This is one half of a jaw coupling between a motor and a pump. We need 20,000 a year.

Datum: the shaft axis and the hub's front face.
- **Shaft:** 38 k6, fitted by hand or light tap. Its 10 mm wide key stands 3 mm proud along the full hub.
- **Set screw:** M10 x 16, radial, 21.45 mm behind the datum face. It bears on the key with about 15 kN and must back off clear of the keyway, still under the rim.
- **Spider:** six radial legs at 60 degrees, straight-sided, 14.5 mm wide.
- **Opposite hub:** an identical one turned 60 degrees, its face 21.6 mm ahead, tilting up to 1 degree without contact. Both are 84.6 mm across.

Torque is 256 N m either way, through three legs on a 33.8 mm lever. Speed reaches 3,600 rpm. Up to 50 mm of shaft is free behind the face. Plant rooms are damp.

Three jaws with exact flanks, 20,000 times a year, point to pressed and sintered steel: the die forms the jaws, and only the bore, keyway and screw hole are cut. Steam oxide and oil resist rust.

Each flank leans 30 degrees from its jaw's centreline, so it lies parallel to the one facing it, 14.5 mm away. The 20.6 mm jaws clear the other face by 1 mm, and by 0.27 mm at 1 degree. Each takes 256,000 / (3 × 33.8) = 2.5 kN, and its root has a 0.6 mm fillet.

The body is a plain cylinder 42.9 mm long, leaving 40.4 mm of full 38 H7 bore. The keyway is 3.4 mm deep, 0.4 mm clear of the key, with R0.4 roof corners. It runs between two jaws, because under one its roof would pass 1.1 mm from the nose. The 19.9 mm wall above it lets the 16 mm screw back off under the rim.

The part in build123d (millimetres):

```python
"""Hub."""

from math import radians, tan
from build123d import *

HUB_D = 84.6
BODY_L = 42.9  # from the jaw face to a flat back face
RIM_CHAMFER = 0.6
RIM_ARC = 80  # degrees of chamfered rim between two jaws
LAND = 0.2  # flat beside each pressed chamfer, so that no punch has a feather edge
RING_D = 43  # shallow recess round the bore, formed by a step on the face punch
RING_DEPTH = 0.5
RING_DRAFT = 10
JAWS = 3
JAW_H = 20.6  # the tips clear the other hub by 1, and still clear it at the rated 1 degree
FLANK_ANGLE = 90 / JAWS  # a flank lies parallel to the one facing it on the other hub
SPIDER_LEG = 14.5  # room between those two flanks
NOSE_R = 23.5  # from the axis to the jaw's nose
CORNER_R = 3
ROOT_R = 0.6
TIP_CHAMFER = 0.4
BORE_D = 38
BORE_CHAMFER = 1
LEAD_L = 1  # lead-in for the shaft at the back
LEAD_ANGLE = 20
KEYWAY_W = 10
KEYWAY_DEPTH = 3.4  # the middle of the standard's 3.3 +0.2/0
KEYWAY_R = 0.4  # in the roof's corners, where a hub would crack
SCREW_D = 10
COUNTERSINK_D = 11
HUB_R = HUB_D / 2
HEIGHT = BODY_L + JAW_H
SCREW_Z = BODY_L / 2
LEAD_D = BORE_D + 2 * LEAD_L * tan(radians(LEAD_ANGLE))
KEYWAY_ROOF = BORE_D / 2 + KEYWAY_DEPTH
UPRIGHT = (Align.CENTER, Align.CENTER, Align.MIN)


def jaw_sections():
    """The jaws seen along the axis: blunt wedges whose backs continue the body's cylinder."""
    slope = tan(radians(FLANK_ANGLE))
    nose, back = (NOSE_R - SPIDER_LEG) * slope, (HUB_D - SPIDER_LEG) * slope
    with BuildSketch() as jaws:
        with PolarLocations(0, JAWS):
            Polygon((NOSE_R, -nose), (HUB_D, -back), (HUB_D, back), (NOSE_R, nose), align=None)
        Circle(HUB_R, mode=Mode.INTERSECT)
        fillet(jaws.vertices(), CORNER_R)
    return jaws.sketch


def pressed_form():
    """The hub as the die and punches shape it: axis along z, back face on z = 0."""
    with BuildPart() as form:
        # Body and jaws; the root fillets run out into the outside diameter
        Cylinder(HUB_R + 2 * ROOT_R, BODY_L, align=UPRIGHT)
        with BuildSketch(Plane.XY.offset(BODY_L)):
            add(jaw_sections())
        extrude(amount=JAW_H - TIP_CHAMFER)
        jaw_face = form.faces().filter_by(Plane.XY).sort_by(Axis.Z)[1]
        fillet(jaw_face.inner_wires().edges(), ROOT_R)
        Cylinder(HUB_R, HEIGHT, align=UPRIGHT, mode=Mode.INTERSECT)

        # Jaw tips, with a chamfer and a land
        with BuildSketch(Plane.XY.offset(HEIGHT - TIP_CHAMFER)):
            offset(jaw_sections(), -LAND)
        extrude(amount=TIP_CHAMFER, taper=45)

        # Rim chamfers with their lands: all round the back, and between the jaws
        rim = [(HUB_R, 0), (HUB_R, RIM_CHAMFER), (HUB_R - LAND, RIM_CHAMFER), (HUB_R - LAND - RIM_CHAMFER, 0)]
        with BuildSketch(Plane.XZ):
            Polygon(rim, align=None)
        revolve(axis=Axis.Z, mode=Mode.SUBTRACT)
        with BuildSketch(*[start * Plane.XZ.location for start in PolarLocations(0, JAWS, (360 / JAWS - RIM_ARC) / 2)]):
            Polygon([(r, BODY_L - z) for r, z in reversed(rim)], align=None)
        revolve(axis=Axis.Z, revolution_arc=RIM_ARC, mode=Mode.SUBTRACT)

        # Ring
        with BuildSketch(Plane.XY.offset(BODY_L)):
            Circle(RING_D / 2)
        extrude(amount=-RING_DEPTH, taper=RING_DRAFT, mode=Mode.SUBTRACT)
    return form.part


with BuildPart() as hub:
    add(pressed_form())

    # Bore, chamfered in the ring and with a lead-in at the back
    bore_r, mouth = BORE_D / 2, BODY_L - RING_DEPTH
    with BuildSketch(Plane.XZ):
        Polygon((0, 0), (LEAD_D / 2, 0), (bore_r, LEAD_L), (bore_r, mouth - BORE_CHAMFER),
                (bore_r + BORE_CHAMFER, mouth), (0, mouth), align=None)
    revolve(axis=Axis.Z, mode=Mode.SUBTRACT)

    # Keyway, between two jaws and opposite the third
    with BuildSketch():
        RectangleRounded(KEYWAY_ROOF, KEYWAY_W, KEYWAY_R, align=(Align.MAX, Align.CENTER))
    extrude(amount=BODY_L, mode=Mode.SUBTRACT)

    # Tapped hole M10 (ISO 261) into the keyway's roof
    with Locations(Plane((-HUB_R, 0, SCREW_Z), z_dir=(-1, 0, 0))):
        CounterSinkHole(SCREW_D / 2, COUNTERSINK_D / 2, HUB_R - KEYWAY_ROOF + KEYWAY_R, counter_sink_angle=90)

result = hub.part
```
